This part carries the idler pulley of a belt-driven axis and moves along the belt to tension it. The datum is the pulley's upright axis at the belt's middle height: x points along the belt toward the slide, z up.

- Two fixed posts, 6.92 mm thick, run along x at y = ±19.7, z = −11.5. They are free from x = −28 to 9.5.
- Travel: at least 2.5 mm each way.
- The idler's axle has an 8.03 mm foot, 8.5 mm long, below a collar that seats at z = −11.
- The pulley turns with 13.75 mm radius, down to z = −9.4.
- An M6 screw along x, at y = 0 and z = 0, pulls the part toward −x. Its tip reaches x = −16.8.
- The belt pulls with up to 450 N toward +x.
- The surrounding walls stand at y = ±25.5.
- Needed: 3,000 a year.

Deck, post bosses and screw wall all run along x, so they share one section. It is extruded in 6063-T6 and sawn to 31.5 mm, which leaves 3 mm of travel each way between the stops.

The deck is 9 mm thick and holds the axle in an 8 mm reamed hole. The bosses are 10.6 mm square, with 7 mm bores over their full length to keep the pulley upright. They clear the walls by 0.5 mm and the pulley by 0.65 mm.

The screw wall is 14 mm wide and 9 mm thick. Ahead of it the section is milled away, 2.2 mm clear of the pulley. The screw pulls in line with the belt, so the posts see no tilting moment from it. At the wall's root, 450 N × 11 mm on 14 × 9²/6 mm³ gives 26 MPa.

CAD program (build123d, mm):

```python
"""Idler holder. x counts from the idler's axis, z from 46 mm below the belt's middle (BELT_Z)."""

from build123d import *

STROKE = 1000
LENGTH = STROKE + 216
CAP_T = 9
HOUSING_L = 68
PROFILE_L = LENGTH - CAP_T - HOUSING_L
PROFILE_END = CAP_T + PROFILE_L
IDLER_X = 37
BUFFER_L = 10
BUFFER_Y, BUFFER_Z = 19.7, 34.5
BUFFERS = [(side * BUFFER_Y, BUFFER_Z) for side in (-1, 1)]
CARRIER_L = 80
SLIDE_X = PROFILE_END - BUFFER_L - CARRIER_L / 2
BELT_Z = 46
BEARINGS = {"F688": (8, 16, 5, 10.6), "6900": (10, 22, 6, 13.8), "6903": (17, 30, 7, 21.2)}  # bore, outside, width, inner ring
TAKE_UP = 3  # the holder's travel each way
HOLDER_X, HOLDER_W, HOLDER_Z, DECK_Z, HOLDER_TOP = CAP_T + TAKE_UP, 50, 26, 35, 53
HOLDER_BACK_W, HOLDER_BACK_T, HOLDER_BOSS_R = 14, 9, 5.3
POST_D = 7
POST_HEAD_T = 1.5
POST_L = SLIDE_X - STROKE - CARRIER_L / 2 - BUFFER_L - CAP_T
HOLDER_L = POST_L - POST_HEAD_T - 2 * TAKE_UP
AXLE_D = BEARINGS["F688"][0]
DOWN = (Align.CENTER, Align.CENTER, Align.MAX)


def facing(origin, way):
    """A plane whose normal points along +x or -x, with its y axis upright."""
    return Plane(origin, x_dir=(0, way, 0), z_dir=(way, 0, 0))


def hole(d, depth):
    Cylinder(d / 2, depth, align=DOWN, mode=Mode.SUBTRACT)


def lead_in(d, size=0.3):
    Cone(d / 2 - 0.1, d / 2 + size, size + 0.1, align=DOWN, mode=Mode.SUBTRACT)


def sharp_corners(sketch):
    """The vertices at which an outline kinks."""
    ends = [(edge.position_at(end), edge.tangent_at(end)) for edge in sketch.edges() for end in (0, 1)]
    meeting = lambda vertex: [way for point, way in ends if (point - Vector(vertex)).length < 0.001]
    return [vertex for vertex in sketch.vertices() if abs(Vector.dot(*meeting(vertex))) < 0.99]


def box_between(x0, x1, y0, y1, z0, z1, mode=Mode.ADD):
    with Locations(((x0 + x1) / 2, (y0 + y1) / 2, (z0 + z1) / 2)):
        Box(abs(x1 - x0), abs(y1 - y0), abs(z1 - z0), mode=mode)


def holder_section():
    """Seen along the axis: a deck, a boss on each side for the posts, and a back wall for the tension screw."""
    with BuildSketch() as section:
        with Locations((0, HOLDER_Z)):
            Rectangle(HOLDER_W, DECK_Z - HOLDER_Z, align=(Align.CENTER, Align.MIN))
            Rectangle(HOLDER_BACK_W, HOLDER_TOP - HOLDER_Z, align=(Align.CENTER, Align.MIN))
        with Locations(*BUFFERS):
            RectangleRounded(2 * HOLDER_BOSS_R, 2 * HOLDER_BOSS_R, 3.5)
        fillet(sharp_corners(section.sketch_local), 0.6)
    return section.sketch


back = HOLDER_X - IDLER_X
with BuildPart() as holder:
    extrude(Plane.YZ.offset(back) * holder_section(), HOLDER_L, dir=(1, 0, 0))
    box_between(back + HOLDER_BACK_T, HOLDER_L, -HOLDER_BACK_W / 2 - 1, HOLDER_BACK_W / 2 + 1, DECK_Z, HOLDER_TOP + 1, Mode.SUBTRACT)
    with Locations((0, 0, DECK_Z)):
        hole(AXLE_D, DECK_Z - HOLDER_Z)
        lead_in(AXLE_D)
    with Locations(facing((back, 0, BELT_Z), -1)):
        hole(6, HOLDER_BACK_T)
    with Locations(facing((back + HOLDER_L, 0, 0), 1)), Locations(*BUFFERS):
        hole(POST_D, HOLDER_L)
        lead_in(POST_D)

result = holder.part
```
